Five power devices in a supply give off 36 W, and this piece passes it to the air. They bolt to its flat front with M3 screws reaching up to 4.7 mm in, 19 mm above the board; from the left end they sit at x 9, 26.5, 44 and 61.5 (6 W each) and 81.5 (12 W). Two M3 screws from under the board enter 4.4 mm at x 7 and 70.4, 3 mm behind the front. Air flows along x to a fan whose 38 mm mouth is at x 97.7, centred 16.5 mm behind the front and 12.2 above the board. Behind the front there is 7.5 mm of room up to x 48 and 32 mm beyond; the lid is 28.8 above the board. We build 100,000 a year.

There is only room for fins beyond x 48, so the sink is a bar that gathers heat and a fin block before the fan. The bar is 92.5 long, 25 high and 6 mm thick, in aluminium 6063-T6. The three devices short of the fins send 18 W along it, at a cost of about 16 °C from the far end; half the thickness would double that.

The 13 fins are 0.5 mm thick at 1.8 mm pitch, 34 mm long and 21.5 deep, and give 190 cm². They lie flat, along the air's path. Gaps 1.3 mm wide and 21.5 deep are too slender to extrude, so a T profile is extruded and sawn and its stem skived.

A root 8 mm thick carries the fins, and the screw holes in front of it stay blind. All seven holes are tapped M3 and drilled 6.5 mm deep, which goes right through the bar at the three left devices. The full thread is 5.5 mm deep, 0.8 mm more than the longest screw reaches. In the four blind holes that leaves 1 mm, two pitches, for the tap's lead; even a bottoming tap needs up to that much, and a thread 6 mm deep would leave it only 0.5 mm.

CAD program (CadQuery, mm):

```python
"""Heat sink."""

import cadquery as cq

SINK_X, SINK_Y, SINK_L, SINK_H, SINK_WEB, SINK_ROOT, SINK_HOLE_Z = 68, 44, 92.5, 25, 6, 8, 19
FIN_X, FIN_T, FIN_H, FIN_PITCH, FINS = (122, 156), 0.5, 21.5, 1.8, 13  # skived; they stand before the fan's mouth
SINK_SCREWS = [(x, SINK_Y + SINK_WEB / 2) for x in (75, 138.4)]
SINK_TAP, SINK_DRILL = 5.5, 6.5  # the difference is room for the tap's lead
DEVICE_X = [149.5, 94.5, 112, 129.5, 77]  # bridge, MOSFETs, boost diode

x0, x1 = (x - SINK_X for x in FIN_X)

root = cq.Workplane("XY").box(x1 - x0, SINK_ROOT, SINK_H, centered=False).translate((x0, 0, 0))
fins = (
    cq.Workplane("YZ", origin=(x0, 0, 0))
    .pushPoints([(SINK_ROOT + FIN_H / 2, SINK_H - k * FIN_PITCH - FIN_T / 2) for k in range(FINS)])
    .rect(FIN_H, FIN_T)
    .extrude(x1 - x0)
)
sink = cq.Workplane("XY").box(SINK_L, SINK_WEB, SINK_H, centered=False).union(root).union(fins)

device_holes = [(x - SINK_X, SINK_HOLE_Z) for x in DEVICE_X]
screw_holes = [(x - SINK_X, y - SINK_Y) for x, y in SINK_SCREWS]
for radius, depth in ((1.5, SINK_TAP), (1.25, SINK_DRILL)):
    sink = sink.cut(cq.Workplane("XZ").pushPoints(device_holes).circle(radius).extrude(-depth))
    sink = sink.cut(cq.Workplane("XY").pushPoints(screw_holes).circle(radius).extrude(depth))

result = sink
```
